- Carries three contacts of a 230 V outdoor socket and slides into its sleeve. Z 0 is the sleeve's rear shoulder, plus toward the plug.
- Contacts at radius 4.5, at 0, 120 and 240°, rear ends at Z 13.5: barrel 6.4 × 9.5, barbs 5.8 × 4, stem 4.3. Length 40 at 0°, otherwise 38.5.
- Screws at Z 17.5, facing 0, 90 and 270°; heads 5 mm.
- Sleeve: front face Z 42; bore 28.1 from Z 22.5, 29 from 28.2; windows ±X, 4.6 wide, Z 28.4 to 31.1; keyways ±Y, 1.9 wide.
- O-rings: 24 × 2 in the sleeve; 14 × 1.5 inside the plug's shroud.
- Shroud 16.6/19.1 mm, 19 deep from Z 63. Latch mouths 7.5 (+X) and 5.5 wide, 22.4 across; openings 4.8 wide, Z 51 to 55.
- Tower's end cap: Z 58.4, 2.6 mm pegs at radius 4.8, 60/180/300°.
- Pull 100 N, creepage 4 mm; 200,000 yearly.

One moulding in flame-retardant PA6 joins the terminal block, the latches and the plug face, so pole positions depend on one tool.

Contacts enter from the rear and stop on shoulders; 5.6 mm bores give their barbs 0.1 mm of bite a side. The block reaches 3 mm behind them, which makes creepage 3 + 0.9 + 3 = 6.9 mm.

Both O-ring seats are open at one end, 25 mm for the body and 14.3 mm for the tower. One-piece steel can then form them without a seam; the sleeve's step and the end cap close them.

Two arms, 8 mm wide and up to 1.5 mm thick, spring from the flange. Their hooks catch by 0.9 mm, at about 1.9% strain, with faces leaning 20° so that a pull drives them outward. At 100 N the arms bend at about 41 MPa, to be tested warm. A rib behind stops each arm after 1.5 mm, before a screwdriver can overbend it.

Pockets between ribs keep the nose's walls even.

The model, in FreeCAD:

```python
"""Insert."""

import FreeCAD as App
import Part
from FreeCAD import Vector
from math import cos, radians, sin, tan

draft = 0.6
slope = tan(radians(draft))
play, edge, lean = 0.15, 0.25, 0.1  # lean: the draft of a short face
sleeve_d, sleeve_l = 35, 42
wall = 2.2
window_w = 4.6
window_to = 31.1
rake = 20  # hooks and catch bars lean, so that a pull draws the hooks deeper into the windows
seal_bore = 28.1
mouth_bore = 29
key_r = 15.5
key_from = 36
key_lead = 2
nose_d, nose_to, rim_t = 27.6, 63, 1.2
flange_d, flange_t = 33.5, 1.2
floor_z = sleeve_l + flange_t
tube_d, rib_t, blend = 22, 1.6, 1.2
channel_d, channel_w, rail_t = 25.2, 10, 1.2
catch_w, catch_from, catch_to = 4.8, 51, 55
well_d, tongue_ws, tongue_d, tongue_from = 19.4, (7.5, 5.5), 22.4, 48
tower_d, tower_to, pin_hole = 16.3, 58.4, 3.4  # the plug's shroud is 16.6 inside and 19.1 outside
face_groove_d = 14.3
face_groove_w = 2
coring_d = 2.4
coring_r = 4.8
block_from, block_d, lobe_d, block_w, block_h = 10.5, 20, 9.2, 7.8, 5.6
collar_from, collar_to, recess_d, column_r, spigot_from = 21.3, 27.5, 22, 3.8, 40
groove_d = 25
web_z = collar_to - wall
arm_r, arm_t, arm_w, arm_gap, arm_blend = 14.3, 1.4, 8, 1.6, 0.6  # arm_gap: the travel to the back stop, of which the draft takes 0.08
arm_from, hook_r, hook_land = 28.7, 15.4, 0.4
hook_z = window_to - play
origin, up = Vector(0, 0, 0), Vector(0, 0, 1)
pole_r, contact_z = 4.5, 13.5
poles = [App.Placement(Vector(pole_r * cos(radians(at)), pole_r * sin(radians(at)), contact_z), App.Rotation(up, facing))
         for at, facing in ((0, 0), (120, 90), (240, 270))]
contact_l, earth_lead, barrel_d, barrel_l = 38.5, 1.5, 6.4, 9.5
earth_l = contact_l + earth_lead
contact_ls = (earth_l, contact_l, contact_l)
seat_d = 5.6
barbs = 2
barb_pitch = 2
barbs_to = barrel_l + barbs * barb_pitch
screw_z = 4
screw_hole = 5.4


def polygon(points):
    """A face through the given points."""
    return Part.Face(Part.makePolygon(points + points[:1]))


def half(*corners):
    """A half section through (radius, z) corners."""
    return polygon([Vector(0, r, z) for r, z in corners])


def whole(*corners):
    """A section through (x, z) corners and their mirror images."""
    return polygon([Vector(x, 0, z) for x, z in corners] + [Vector(-x, 0, z) for x, z in reversed(corners)])


def raked(r, edge_r, edge_z):
    """The corner at radius r of a catch face that starts from the given edge."""
    return r, edge_z + (r - edge_r) * tan(radians(rake))


def drafted(length, width, bottom, top):
    """A block that stands out along X and narrows downwards by the draft."""
    inset = slope * (top - bottom)
    sections = []
    for x, y, z in ((length - inset, width / 2 - inset, bottom), (length, width / 2, top)):
        sections.append(Part.makePolygon([Vector(0, -y, z), Vector(x, -y, z), Vector(x, y, z), Vector(0, y, z),
                                          Vector(0, -y, z)]))
    return Part.makeLoft(sections, True, True)


def contact_rooms():
    # For each contact: the barrel's room, a shoulder, the barbs' seat and room for the tines to spread
    rear, barrel = block_from - contact_z, barrel_d / 2 + lean
    rooms = []
    for pole, length in zip(poles, contact_ls):
        front = length + 2 * edge
        room = half((0, rear), (barrel + slope * (barrel_l - rear), rear), (barrel, barrel_l), (seat_d / 2, barrel_l), (seat_d / 2, barbs_to),
                    (seat_d / 2 - slope * (front - barbs_to), front), (0, front)).revolve(origin, up, 360)
        rooms.append(room.transformed(pole.toMatrix()))
    return Part.makeCompound(rooms)


def plug_room():
    # The well round the tower, with the face O-ring's seat, ways for the plug's latches, pin holes and coring
    seat_from = tower_to - face_groove_w
    well = half((0, floor_z), (well_d / 2, floor_z), (well_d / 2 + slope * (nose_to - floor_z), nose_to),
                (0, nose_to)).revolve(origin, up, 360)
    right, left = [drafted(nose_d, width, tongue_from, nose_to) for width in tongue_ws]
    tongues = right.fuse(left.rotated(origin, up, 180))
    tongues = tongues.common(half((0, tongue_from), (tongue_d / 2 - slope * (nose_to - tongue_from), tongue_from),
                                  (tongue_d / 2, nose_to), (0, nose_to)).revolve(origin, up, 360))
    tower = half((0, floor_z), (tower_d / 2, floor_z), (tower_d / 2 - slope * (seat_from - floor_z), seat_from), (face_groove_d / 2, seat_from),
                 (face_groove_d / 2, tower_to), (0, tower_to)).revolve(origin, up, 360)
    room = well.fuse(tongues).cut(tower)
    holes = []
    depth = tower_to - floor_z
    for r, at in ((0, 0), (coring_r, 180), (coring_r, 300), (coring_r, 60)):
        holes.append(Part.makeCone(coring_d / 2 - slope * depth, coring_d / 2, depth,
                                   Vector(r * cos(radians(at)), r * sin(radians(at)), floor_z)))
    for pole, length in zip(poles, contact_ls):
        front, top = length + 2 * edge, tower_to - contact_z
        hole = Part.makeCone(pin_hole / 2, pin_hole / 2 + slope * (top - front), top - front, Vector(0, 0, front))
        holes.append(hole.transformed(pole.toMatrix()))
    return room.fuse(holes)


def web(width, reach, start, end, taper=draft):
    """A wall that stands out both ways along Y, drafted from the middle."""
    narrowing = reach * tan(radians(taper))
    middle = width / 2 + min(narrowing, 0)
    tip = middle - narrowing
    corners = ((middle, 0), (tip, reach), (-tip, reach), (-middle, 0), (-tip, -reach), (tip, -reach))
    return polygon([Vector(x, y, start) for x, y in corners]).extrude(Vector(0, 0, end - start))


def nose_recesses():
    """Four pockets between ribs and rails, and at each side a channel with the window for the plug's latch."""
    ring = half((tube_d / 2, floor_z + lean), (sleeve_d / 2, floor_z), (sleeve_d / 2, nose_to - rim_t + lean),
                (tube_d / 2, nose_to - rim_t - lean)).revolve(origin, up, 360)
    rails_w = channel_w + 2 * rail_t
    pockets = ring.cut(Part.makeBox(2 * sleeve_d, rails_w, 2 * nose_to, Vector(-sleeve_d, -rails_w / 2, -nose_to)))
    pockets = pockets.cut(web(rib_t + slope * nose_d, nose_d, 0, nose_to))
    pockets = [pocket.makeFillet(blend, pocket.Edges) for pocket in pockets.Solids]
    channel = Part.makeBox(sleeve_d, channel_w, nose_to - floor_z, Vector(-sleeve_d / 2, -channel_w / 2, floor_z))
    channel = channel.cut(Part.makeCylinder(channel_d / 2, nose_to, origin))
    window = Part.makeBox(sleeve_d, catch_w, catch_to - catch_from, Vector(-sleeve_d / 2, -catch_w / 2, catch_from))
    window = window.cut(Part.makeCylinder(well_d / 2 + 1, nose_to, origin))
    return channel.fuse([window] + pockets)


def latch_arms():
    """Two broad arms that spring from the flange; their narrower, raked hooks lie in the sleeve's windows."""
    between = web(2 * (arm_r - arm_t), arm_w, 0, sleeve_l - lean, -draft)
    between = between.makeFillet(arm_blend, [e for e in between.Edges if e.CenterOfMass.z > sleeve_l - 2 * lean])
    hook_w = window_w - 2 * edge
    hooks = whole((arm_r, arm_from), (hook_r, hook_z - hook_land), (hook_r, hook_z), raked(arm_r - edge, hook_r, hook_z))
    hooks = hooks.translated(Vector(0, -hook_w / 2, 0)).extrude(Vector(0, hook_w, 0))
    arms = Part.makeCylinder(arm_r, sleeve_l - arm_from, Vector(0, 0, arm_from))
    arms = arms.common(Part.makeBox(sleeve_d, arm_w, sleeve_l, Vector(-sleeve_d / 2, -arm_w / 2, arm_from - 1)))
    return hooks.fuse(arms).cut(between).removeSplitter()


collar, spigot, seat, stop = seal_bore / 2 - play, mouth_bore / 2, groove_d / 2, arm_r - arm_t - arm_gap

# Spigot, cut back behind the arms
body = half((0, spigot_from - 4 * lean), (spigot, spigot_from), (spigot, sleeve_l), (0, sleeve_l)).revolve(origin, up, 360)
body = body.common(web(2 * (stop + edge), nose_d, 0, sleeve_l))

# Stop flange and nose
nose = half((0, sleeve_l - 4 * lean), (hook_r, sleeve_l), (flange_d / 2, sleeve_l), (flange_d / 2, floor_z - 2 * lean),
            (nose_d / 2, floor_z - lean), (nose_d / 2, nose_to), (0, nose_to)).revolve(origin, up, 360)
body = body.fuse(nose).cut(nose_recesses())

# Column that carries the contacts
column = polygon([Vector(pole.Base.x, pole.Base.y, 0) for pole in poles]).makeOffset2D(column_r)
column = column.extrude(Vector(0, 0, spigot_from - collar_to)).translated(Vector(0, 0, collar_to))
body = body.fuse(column)

# Collar: the body O-ring's seat is a free ring of even wall, without a seam
ring = half((0, web_z), (recess_d / 2, web_z), (recess_d / 2 + lean, collar_from), (seat - edge, collar_from),
            (seat, collar_from + 2 * edge), (seat, web_z), (collar - edge, web_z), (collar, web_z + 2 * edge),
            (collar, collar_to), (0, collar_to + 4 * lean)).revolve(origin, up, 360)
body = body.fuse(ring)

# Terminal block: each screw's head lies in a well, and so pins its contact
block_l = web_z - block_from
inset = slope * block_l
block = Part.makeCone(pole_r + 2 - inset, pole_r + 2, block_l, Vector(0, 0, block_from))
for pole in poles:
    rear = block_from - contact_z
    head = drafted(block_h, block_w, rear, rear + block_l)
    lobe = Part.makeCone(lobe_d / 2 - inset, lobe_d / 2, block_l, Vector(0, 0, rear))
    block = block.fuse([head.transformed(pole.toMatrix()), lobe.transformed(pole.toMatrix())])
block = block.common(half((0, block_from), (block_d / 2 - inset, block_from), (block_d / 2, web_z),
                          (0, web_z)).revolve(origin, up, 360))
body = body.fuse(block.removeSplitter())

# Cross ribs: one ends in the two pointed keys, the other stops the arms
body = body.fuse(web(wall, collar - edge, collar_to, sleeve_l))
keys = whole((edge, key_from), (rib_t / 2, key_from + key_lead / 2), (rib_t / 2, sleeve_l))
body = body.fuse(keys.translated(Vector(0, -key_r, 0)).extrude(Vector(0, 2 * key_r, 0)))
body = body.fuse(web(2 * stop, rib_t / 2, collar_to, sleeve_l))
body = body.fuse(latch_arms())
body = body.cut(contact_rooms())
body = body.cut(plug_room())
for pole in poles:
    screw = Part.makeCylinder(screw_hole / 2, block_h, Vector(0, 0, screw_z), Vector(1, 0, 0))
    body = body.cut(screw.transformed(pole.toMatrix()))

result = body.removeSplitter()
Part.show(result)
```
